We need 100,000 a year of the upper housing of a splash-proof servo, which holds the gear shafts' upper ends and hangs the servo in a frame: cut-out 41 x 20.5 mm, face at z 3.5, four grommets of 4.3 on 48.5 x 10 (z from the 40 x 20 case below, x from its middle). It holds a 13 x 3.5 bearing (x -10.1, foot 9.1, 310 N) with a 6 mm shaft passing out above it, and two 3.5 x 2.2 bushes (x 0.9 and 10.05, foot 8.95, up to 245 N), over wheels 17.3 across up to z 6.15 at x -10.1 and 15.1 across up to 8.85 at x 0.9. It presses down a 17.1 wide plate whose rails reach z 1.6 and carry pips, to be crushed, up to z 1.9 (x -15.2, 5.5 and 15.2, y ±7.8), takes 2 mm screws from below at ±17.6, ±7.5 and M1.6 x 18 screws from above at -3.5, ±8, and shares in stopping an output dog (radius 8.4, top 8.7, 18 degrees wide) at ±100 degrees against 2.45 N m.

One moulding in glass-filled nylon, made round its two brass bushes, combines housing, tabs and bearing seats. The mould parts at the tabs' underside and the walls draft 0.6 degree both ways from there. The body is largest at that line, 40.4 x 20.3 mm, which leaves 0.3 and 0.1 mm a side in the cut-out.

The tabs are 55 mm over all and 2.5 mm thick, each with a rib to the wall. The bearing presses on its seat with 310 / (13 x 3.5) = 7 MPa. Its housing has 1 mm walls, tied to the side walls and joined by a rib to the bushes' bosses. A pocket above it takes a shaft O-ring.

Inside, the walls are relieved round the wheels, shelves hold the plate down and two lugs meet the dog. The rim has room only for a groove 0.62 mm wide, which is 0.37 mm deep to squeeze a 0.5 mm sealing cord. It runs outside the M1.6 holes, so those screws need sealing washers.

The model, in build123d:

```python
"""Gear cover."""

import math
from typing import NamedTuple
from build123d import *

class Teeth(NamedTuple):
    module: float
    count: int
    shift: float
    backlash: float

    @property
    def pitch_r(self):
        return self.module * self.count / 2

    @property
    def tip_r(self):
        return self.pitch_r + self.module * (1 + self.shift)

    @property
    def root_r(self):
        return self.pitch_r - self.module * (1.25 - self.shift)


BACKLASH = 0.015
SHIFT = 0.4
FAST_BACKLASH = 0.04  # wheel 2 has thinner teeth, so that it runs free on moulded centres
PINION_1, WHEEL_2 = Teeth(0.3, 12, SHIFT, BACKLASH), Teeth(0.3, 49, -SHIFT, FAST_BACKLASH)
PINION_2, WHEEL_3 = PINION_1, WHEEL_2._replace(backlash=BACKLASH)  # both meshes span the same two pins
PINION_3, OUTPUT_WHEEL = Teeth(0.4, 13, SHIFT, BACKLASH), Teeth(0.4, 42, -SHIFT, BACKLASH)
STOP_ANGLE = 100
OUTPUT_X = -10.1
LONG_PIN_X = OUTPUT_X + OUTPUT_WHEEL.pitch_r + PINION_3.pitch_r
SHORT_PIN_X = LONG_PIN_X + WHEEL_3.pitch_r + PINION_2.pitch_r
DRAFT, RIB_DRAFT = 0.6, 1
LEAD_IN, SMALL_LEAD_IN, BLEND_R = 0.3, 0.2, 0.3
END_PLAY = 0.1
GEAR_ROOM, FACE_ROOM = 0.15, 0.35  # round the tips of a wheel; between wheels that pass over each other
PILOT_PLAY = 0.05
PLASTIC_PRESS = 0.08
MIDDLE_L = 40
COVER_L, COVER_W = 40.4, 20.3
CORNER_R = 1.5
EDGE_R = 0.4
SCREW_X, SCREW_Y = 17.6, 7.5
CORNERS = [(i * SCREW_X, j * SCREW_Y) for i in (-1, 1) for j in (-1, 1)]
TOP_SCREW_X, TOP_SCREW_Y = -3.5, 8
TOP_SCREWS = [(TOP_SCREW_X, j * TOP_SCREW_Y) for j in (-1, 1)]
CASE_PILOT_D = 1.75
CASE_PILOT_DEPTH = 9.3
M1_6_CLEAR_D = 1.7
GROOVE_W = 0.62
GROOVE_DEPTH = 0.37
GASKET_R = 1.9  # the cord's centre line, round the case screws and outside the top screws' holes
SHAFT_SEAL_POCKET_D = 7.25
SHAFT_SEAL_POCKET_H = 1
BUSH_D = 3.5
BUSH_H = 2.2
GEAR_1_Z = -1.15
WHEEL_1_H = 1.2
WHEEL_2_H = 1.2
GEARS_TOP = 8.85
WHEEL_2_Z = GEAR_1_Z + WHEEL_1_H + FACE_ROOM
PINION_3_Z = WHEEL_2_Z + WHEEL_2_H + FACE_ROOM
UPPER_BUSH_Z = GEARS_TOP + END_PLAY
UPPER_BEARING = (6, 13, 3.5)
UPPER_BEARING_Z = 9.1
RING_T = 0.85
OUTPUT_WHEEL_Z = PINION_3_Z
OUTPUT_WHEEL_H = 4.2
RING_RELIEF = 0.2  # keeps a shoulder off the other ring of its bearing
DOG_ANGLE = 18
LUG_FACE = 180 - STOP_ANGLE - DOG_ANGLE / 2
SHOULDER_Z, CAP_Z, CROWN_R = 11, 13.6, 130
CAP_FOOT, CAP_TOP = (-18.9, 18.5, 18.6, 2), (-18.1, 16.5, 17.3, 1.5)  # from x, to x, width, corner radius
CAP_EDGE_R = 0.5
RING_D, RING_TOP_D, RING_H, RING_BLEND_R, SHAFT_HOLE_D = 11, 9, 0.6, 0.8, 6.3
LABEL, LABEL_DEPTH = (4.6, 16, 14.4, 1.2), 0.2
DIMPLE_X, DIMPLE_D, DIMPLE_DEPTH = 7.5, 3, 0.3
NOTCH_W, NOTCH_FLARE, NOTCH_EDGE_R = 3.5, 8, 0.2
TAB_SPAN, TAB_W, TAB_Z, TAB_T, TAB_R = 55, 18.2, 3.5, 2.5, 0.7
MOUNT_L, MOUNT_W, MOUNT_D = 48.5, 10, 4.3  # standard servo mounting pattern
TAB_RIB_L, TAB_RIB_H, TAB_RIB_T = 4, 1.7, 1
ROOM_H, ROOF_T = 10.1, 1.2
ATTIC, HOUSING_TIE_W = (-17.4, 15.8, 15.4, 1), 6.4  # the room under the cap; where the bearing's housing joins its walls
CORNER_BOSS_R, COLUMN_R = 1.8, 1.7
BOSS_WALL, RIB_T, ROOF_RIB_Z = 1, 1, 9.5
SHELF_XS, SHELF_L, SHELF_Y = (-15.2, 5.5, 15.2), 1.4, 7.3  # ribs that hold the gear plate down
LUG_RS, LUG_ANGLE, LUG_Z = (6.9, 11), 24, 6.45  # the upper lugs that the dog meets
END_WALL = 1.2
VOID_L = MIDDLE_L - 2 * END_WALL
PLATE_POCKET_W = 17.2
PLATE_L, PLATE_W = VOID_L - 2 * PILOT_PLAY, PLATE_POCKET_W - 2 * PILOT_PLAY
RAIL_Z = 1.6
PIP_H = 0.3
SHELF_Z = RAIL_Z + PIP_H - PLASTIC_PRESS / 2


def polar(r, degrees):
    return r * math.cos(math.radians(degrees)), r * math.sin(math.radians(degrees))


def level(z, down=False):
    return Plane(origin=(0, 0, z), x_dir=(1, 0, 0), z_dir=(0, 0, -1 if down else 1))


def pad(x0, x1, width, radius, z=0, y=0, down=False):
    """A rectangle with round corners from x0 to x1, at height z."""
    with BuildSketch(level(z, down)) as sketch:
        with Locations(((x0 + x1) / 2, -y if down else y)):
            RectangleRounded(x1 - x0, width, radius) if radius else Rectangle(x1 - x0, width)
    return sketch.sketch


def outline(length, width, radius, z=0, down=False):
    return pad(-length / 2, length / 2, width, radius, z, down=down)


def round_screws(radius, z=0, down=False):
    """The outline that keeps this distance from the four case screws."""
    return outline(2 * (SCREW_X + radius), 2 * (SCREW_Y + radius), radius, z, down)


def gasket_groove(z):
    with BuildSketch(level(z)) as sketch:
        add(round_screws(GASKET_R + GROOVE_W / 2))
        add(round_screws(GASKET_R - GROOVE_W / 2), mode=Mode.SUBTRACT)
    return sketch.sketch


def discs(places, radius, z=0, down=False):
    with BuildSketch(level(z, down)) as sketch:
        with Locations(*[(x, -y if down else y) for x, y in places]):
            Circle(radius)
    return sketch.sketch


def corner_lobes(radius, z=0, corners=CORNERS, down=False):
    """A lobe round each case screw that runs out past the corner."""
    with BuildSketch(level(z, down)) as sketch:
        with Locations(*[(x + math.copysign(radius, x), y + math.copysign(radius, y)) for x, y in corners]):
            RectangleRounded(4 * radius, 4 * radius, radius)
    return sketch.sketch


def section(points, x=0, y=0):
    """Half a section, as (radius, z), of something round about the upright through x, y."""
    with BuildSketch(Plane.XZ.offset(-y)) as sketch:
        Polygon(*[(x + r, z) for r, z in points], align=None)
    return sketch.sketch


def upright(x, y=0):
    return Axis((x, y, 0), (0, 0, 1))


def seat(d, mouth, floor, lead_in=LEAD_IN, draft=0):
    """The half section of a round pocket with a lead-in at its mouth."""
    inward, narrower = math.copysign(lead_in, floor - mouth), abs(floor - mouth) * math.tan(math.radians(draft))
    return [(0, mouth), (d / 2 + lead_in, mouth), (d / 2, mouth + inward), (d / 2 - narrower, floor), (0, floor)]


def sector(r0, r1, a0, a1, x=0, z=0):
    """Part of a ring about the upright through x, between two angles."""
    with BuildSketch(level(z)) as sketch:
        with Locations((x, 0)):
            Polygon((0, 0), polar(2 * r1, a0), polar(2 * r1, a1), align=None)
            Circle(r1, mode=Mode.INTERSECT)
            Circle(r0, mode=Mode.SUBTRACT)
    return sketch.sketch


def under_crown(drop=0):
    """All that lies under the cap's top, which is level over the output and curves down toward +x."""
    top, far = CAP_Z - drop, COVER_L / 2
    with BuildPart() as solid:
        with BuildSketch(Plane.XZ):
            with BuildLine():
                curve = JernArc((0, top), (1, 0), CROWN_R, -math.degrees(math.asin(far / CROWN_R)))
                Polyline(curve @ 1, (far, 0), (-far, 0), (-far, top), (0, top))
            make_face()
        extrude(amount=COVER_W, both=True)
    return solid.part


def crown_edges(solid):
    """The edges round a crowned top, without the seam between its level and its curved part."""
    return [edge for face in solid.faces() if face.normal_at().Z > 0.95 for edge in face.edges() if math.hypot(edge.center().X, edge.center().Y) > 1]


def cap():
    with BuildPart() as solid:
        foot, top = pad(*CAP_FOOT, SHOULDER_Z), pad(*CAP_TOP, CAP_Z)
        loft([foot, top], ruled=True)
        add(under_crown(), mode=Mode.INTERSECT)
        fillet(crown_edges(solid), CAP_EDGE_R)
    return solid.part


def label_recess():
    with BuildPart() as solid:
        extrude(pad(*LABEL, SHOULDER_Z), amount=CAP_Z)
        add(under_crown(LABEL_DEPTH), mode=Mode.SUBTRACT)
    return solid.part


def dimple():
    """The round hollow in the floor of the label's recess."""
    floor = CAP_Z - LABEL_DEPTH - DIMPLE_X**2 / (2 * CROWN_R)
    with BuildPart() as solid:
        with BuildSketch(Plane.XZ):
            with BuildLine():
                dish = TangentArc((DIMPLE_X, floor - DIMPLE_DEPTH), (DIMPLE_X + DIMPLE_D / 2, floor), tangent=(1, 0))
                Polyline(dish @ 1, (DIMPLE_X + DIMPLE_D / 2 + DIMPLE_DEPTH, CAP_Z), (DIMPLE_X, CAP_Z), dish @ 0)
            make_face()
        revolve(axis=upright(DIMPLE_X))
    return solid.part


def screw_notch(x, y):
    """Open to the side, and rounded where it meets the cap's top."""
    middle = (x, y + math.copysign(NOTCH_W / 2, y))
    with BuildPart() as notch:
        with BuildSketch(level(SHOULDER_Z)):
            with Locations(middle):
                SlotCenterToCenter(NOTCH_W, NOTCH_W, rotation=90)
        extrude(amount=CAP_Z - SHOULDER_Z, taper=-NOTCH_FLARE)
        rim = notch.edges().group_by(Axis.Z)[-1]
        with BuildSketch(level(CAP_Z)):
            with Locations(middle):
                SlotCenterToCenter(NOTCH_W, 1.5 * NOTCH_W, rotation=90)
        extrude(amount=RING_H)
        fillet(rim, NOTCH_EDGE_R)
    return notch.part


def gear_room():
    """The inside of the gear cover."""
    bearing_d, bearing_top = UPPER_BEARING[1], UPPER_BEARING_Z + UPPER_BEARING[2]
    pins = [(LONG_PIN_X, 0), (SHORT_PIN_X, 0)]
    hanging = dict(amount=CAP_Z, taper=-RIB_DRAFT, mode=Mode.SUBTRACT)
    with BuildPart() as room:
        extrude(pad(*ATTIC, ROOM_H), amount=CAP_Z - ROOM_H, taper=2 * RIB_DRAFT)
        add(under_crown(ROOF_T), mode=Mode.INTERSECT)
        fillet(crown_edges(room), EDGE_R)
        # the backs of the screw notches, and ties from the bearing's housing to the walls
        extrude(discs(TOP_SCREWS, NOTCH_W / 2 + ROOF_T, ROOM_H), **hanging)
        extrude(pad(OUTPUT_X - HOUSING_TIE_W / 2, TOP_SCREW_X, PLATE_W, 0, ROOM_H), **hanging)
        extrude(pad(-PLATE_L / 2, OUTPUT_X, HOUSING_TIE_W, 0, ROOM_H), **hanging)
        # its walls fit round the plate's rails
        with BuildPart() as hall:
            extrude(outline(PLATE_L, PLATE_W, PLATE_L / 2 - SCREW_X), amount=ROOM_H, taper=DRAFT)
            fillet(hall.edges().group_by(Axis.Z)[-1], EDGE_R)
        # bosses for the case screws, columns for the top screws and shelves for the plate, all relieved for the wheels
        extrude(corner_lobes(CORNER_BOSS_R), amount=CAP_Z, taper=-DRAFT, mode=Mode.SUBTRACT)
        extrude(discs(TOP_SCREWS, COLUMN_R, SHELF_Z), amount=CAP_Z, taper=-DRAFT, mode=Mode.SUBTRACT)
        for way in (-1, 1):
            for x in SHELF_XS:
                extrude(pad(x - SHELF_L / 2, x + SHELF_L / 2, SHELF_L, 0, SHELF_Z, way * (SHELF_Y + SHELF_L / 2)), **hanging)
        for x, wheel, top in ((OUTPUT_X, OUTPUT_WHEEL, OUTPUT_WHEEL_Z + OUTPUT_WHEEL_H), (LONG_PIN_X, WHEEL_3, GEARS_TOP)):
            extrude(discs([(x, 0)], wheel.tip_r + GEAR_ROOM + top * math.tan(math.radians(DRAFT))), amount=ROOM_H, taper=DRAFT)
        # bearing housing, bush bosses and the ribs between them; lugs for the dog
        extrude(discs([(OUTPUT_X, 0)], bearing_d / 2 + BOSS_WALL, UPPER_BEARING_Z), **hanging)
        extrude(discs(pins, BUSH_D / 2 + BOSS_WALL, UPPER_BEARING_Z), **hanging)
        extrude(pad(OUTPUT_X, SHORT_PIN_X, RIB_T, 0, ROOF_RIB_Z), **hanging)
        extrude(pad(LONG_PIN_X - RIB_T / 2, LONG_PIN_X + RIB_T / 2, COVER_W, 0, ROOF_RIB_Z), **hanging)
        for way in (-1, 1):
            extrude(sector(*LUG_RS, *sorted((way * LUG_FACE, way * (LUG_FACE - LUG_ANGLE))), OUTPUT_X, LUG_Z), **hanging)
        # the seats
        revolve(section(seat(bearing_d - PLASTIC_PRESS, UPPER_BEARING_Z, bearing_top), OUTPUT_X), upright(OUTPUT_X))
        extrude(discs([(OUTPUT_X, 0)], bearing_d / 2 - RING_T, bearing_top), amount=RING_RELIEF)
        extrude(discs([(OUTPUT_X, 0)], SHAFT_SEAL_POCKET_D / 2, bearing_top), amount=SHAFT_SEAL_POCKET_H)
        extrude(discs(pins, BUSH_D / 2, UPPER_BUSH_Z), amount=BUSH_H)
    return room.part


def at_height(edges, z):
    """Those of the edges that lie level at z."""
    return [edge for edge in edges if all(abs((edge @ t).Z - z) < 1e-4 for t in (0, 0.5, 1))]


tab_top = TAB_Z + TAB_T
with BuildPart() as cover:
    # walls, drafted both ways from the tabs' underside
    extrude(outline(COVER_L, COVER_W, CORNER_R, TAB_Z, down=True), amount=TAB_Z, taper=DRAFT)
    extrude(outline(COVER_L, COVER_W, CORNER_R, TAB_Z), amount=SHOULDER_Z - TAB_Z, taper=DRAFT)
    fillet(cover.edges().group_by(Axis.Z)[-1], EDGE_R)
    # raised cap and the ring round the shaft, each blended at its foot
    add(cap())
    shoulder = cover.faces().filter_by(Plane.XY).filter_by_position(Axis.Z, SHOULDER_Z - 0.01, SHOULDER_Z + 0.01)[0]
    fillet(shoulder.inner_wires()[0].edges(), BLEND_R)
    with BuildSketch(Plane.XZ):
        with BuildLine():
            brim = TangentArc((OUTPUT_X + RING_TOP_D / 2, CAP_Z + RING_H), (OUTPUT_X + RING_D / 2, CAP_Z), tangent=(1, 0))
            Polyline(brim @ 1, (OUTPUT_X, CAP_Z), (OUTPUT_X, CAP_Z + RING_H), brim @ 0)
        make_face()
    revolve(axis=upright(OUTPUT_X))
    fillet(at_height(cover.edges(Select.LAST), CAP_Z), RING_BLEND_R)
    # the label's recess and the screw notches
    add([label_recess(), dimple(), *(screw_notch(x, y) for x, y in TOP_SCREWS)], mode=Mode.SUBTRACT)
    # mounting tabs with their rounded ribs
    with BuildPart() as tabs:
        extrude(outline(TAB_SPAN, TAB_W, TAB_R, TAB_Z), amount=TAB_T, taper=RIB_DRAFT)
        fillet(tabs.edges().group_by(Axis.Z)[-1], BLEND_R)
    with BuildPart() as ribs:
        with BuildSketch(Plane.XZ):
            reach, root = COVER_L / 2 + TAB_RIB_L, COVER_L / 2 - EDGE_R
            toe = reach + TAB_RIB_L + EDGE_R
            Polygon((-toe, tab_top - TAB_RIB_H), (toe, tab_top - TAB_RIB_H), (root, tab_top + TAB_RIB_H), (-root, tab_top + TAB_RIB_H), align=None)
        extrude(amount=TAB_RIB_T / 2, both=True)
        fillet([edge for edge in ribs.edges() if abs(edge.center().Z - tab_top) < 0.01], EDGE_R)
        split(bisect_by=level(tab_top - END_PLAY))
    with Locations((0, 0, tab_top)), GridLocations(MOUNT_L, MOUNT_W, 2, 2):
        Hole(MOUNT_D / 2, TAB_T)
    # the inside, the gasket's groove and the holes
    add(gear_room(), mode=Mode.SUBTRACT)
    extrude(gasket_groove(0), amount=GROOVE_DEPTH, mode=Mode.SUBTRACT)
    for x, y in CORNERS:
        revolve(section(seat(CASE_PILOT_D, 0, CASE_PILOT_DEPTH, SMALL_LEAD_IN, DRAFT), x, y), upright(x, y), mode=Mode.SUBTRACT)
    with Locations((OUTPUT_X, 0, CAP_Z + RING_H)):
        Hole(SHAFT_HOLE_D / 2, RING_H + ROOF_T)
    extrude(discs(TOP_SCREWS, M1_6_CLEAR_D / 2), amount=SHOULDER_Z, mode=Mode.SUBTRACT)

result = cover.part
```
